Please design the support that carries the handrail of a glass lifter above its frame. Each of the four arms has one, so 1,200 a year are needed.

The arm is a 50 mm square tube. From its top face as datum, the handrail's underside is 94 mm up. The rail is a round tube of 22 mm diameter with a 2 mm wall, and crosses the arm at right angles. It also carries vacuum, so its wall must not be pierced.

Two glaziers may push or pull the rail with 400 N together, along the arm, and all of it may land on one support. Gloved hands slide along the rail. The lifter works outdoors.

A flat plate standing across the arm does this with one laser cut and two welds, and leaves the rail's wall whole. It is S355, 10 mm thick and 94 mm high.

The push acts across the plate's thin direction, at the rail's centre 105 mm above the arm: 400 x 105 = 42 N m. The foot has a modulus of 50 x 10² / 6 = 833 mm³, so the stress is 50 MPa.

The foot is as wide as the arm, 50 mm, so its weld reaches out to the tube's rounded corners, close to the side walls, and doesn't load only the middle of the top.

At the head the plate widens to 66 mm through 7 mm radii. This lengthens the weld along the thin-walled rail and blends the post into it.

CAD program (CadQuery, mm):

```python
"""Rail post. Its head blends into the handrail.

It is drawn lying down: y = 0 is the arm's top face, y runs up to the handrail and z through the plate's thickness.
TUBE_Z and RAIL_Z are the heights of the two tubes' axes above the glass.
"""

import cadquery as cq

TUBE = 50
TUBE_Z = 90
TUBE_TOP = TUBE_Z + TUBE / 2
RAIL = 22
RAIL_Z = 220
POST_THICK, POST_BLEND, POST_LIP = 10, 7, 3
POST_HEIGHT = RAIL_Z - RAIL / 2 - TUBE_TOP

lip = (
    cq.Workplane("XY", origin=(0, POST_HEIGHT - POST_LIP, 0))
    .box(TUBE + 2 * (POST_BLEND + 1), POST_LIP, POST_THICK, centered=(True, False, False))
)

post = (
    cq.Workplane("XY")
    .box(TUBE, POST_HEIGHT, POST_THICK, centered=(True, False, False))
    .union(lip)
    .edges("|Z").edges(">>Y[1]").edges("not (<X or >X)")
    .fillet(POST_BLEND)
)

result = post
```
